- Switches the air in an air hammer, twice a blow, about 26 blows a second. It slides on a spigot between two flat seats.
- Heights from the cylinder's shoulder, the lower seat. Spigot: 39.94 mm diameter, hardened.
- Upper seat: a flat band from 56 to 60 mm diameter, at 6 mm height.
- In the shoulder, on a 24.5 mm radius: two 7 mm channel mouths, and three springs of 4 mm diameter. Each spring pushes up with 8 N when its top is at 3 mm.
- Live air at 6.3 bar surrounds the ring, in a 64 mm bore.
- Down, it must shut off the channels; up, it must shut off the space inside the upper seat. The open gap needs at least 150 mm², with the shortest travel that gives it.
- It must never jam on the spigot. Oil mist; 3,000 needed yearly.

A gap round a 56 mm edge needs 150 / (π x 56) = 0.85 mm, so I take 1 mm of travel. That makes the ring 5 mm thick.

It is 60 mm across, leaving 2 mm all round for live air. A recess underneath, 57 mm wide and 2 mm deep, spans both channel mouths and takes the springs. It leaves a narrow 1.5 mm seat at the rim.

The 40 mm bore has 0.06 mm of play and, after a 1 mm chamfer, guides over only 2 mm. That is deliberate: the seats stop a tilt at 1 mm in 60, about 1 degree, while the bore stays free to 1.4, so the ring cannot wedge.

Seats that hammer this often must be hard, and a rim 1.5 mm thick has little room for a case over a tough core. I turn the ring from 42CrMo4 tube, harden it to 50 HRC, and grind both seats and the bore. The recess corner has a 0.8 mm radius against quench cracks.

The part in CadQuery (millimetres):

```python
"""Valve ring."""

import cadquery as cq

RING_D = 60
RING_BORE = 40
RING_T = 5
RING_RECESS_D = 57
RING_RECESS_H = 2
RING_CHAMFER = 1  # leaves a guide of 2: the seats stop a tilt at 1 degree, and the bore is free to 1.4
RING_CORNER_R = 0.8  # against quench cracks

# From the lower seat: the recess over the channels, and the guide.
result = (
    cq.Workplane("XZ")
    .moveTo(RING_D / 2, RING_T)
    .lineTo(RING_D / 2, 0)
    .lineTo(RING_RECESS_D / 2, 0)
    .lineTo(RING_RECESS_D / 2, RING_RECESS_H - RING_CORNER_R)
    .tangentArcPoint((RING_RECESS_D / 2 - RING_CORNER_R, RING_RECESS_H), relative=False)
    .lineTo(RING_BORE / 2 + RING_CHAMFER, RING_RECESS_H)
    .lineTo(RING_BORE / 2, RING_RECESS_H + RING_CHAMFER)
    .lineTo(RING_BORE / 2, RING_T)
    .close()
    .revolve(360, (0, 0, 0), (0, 1, 0))
)
```
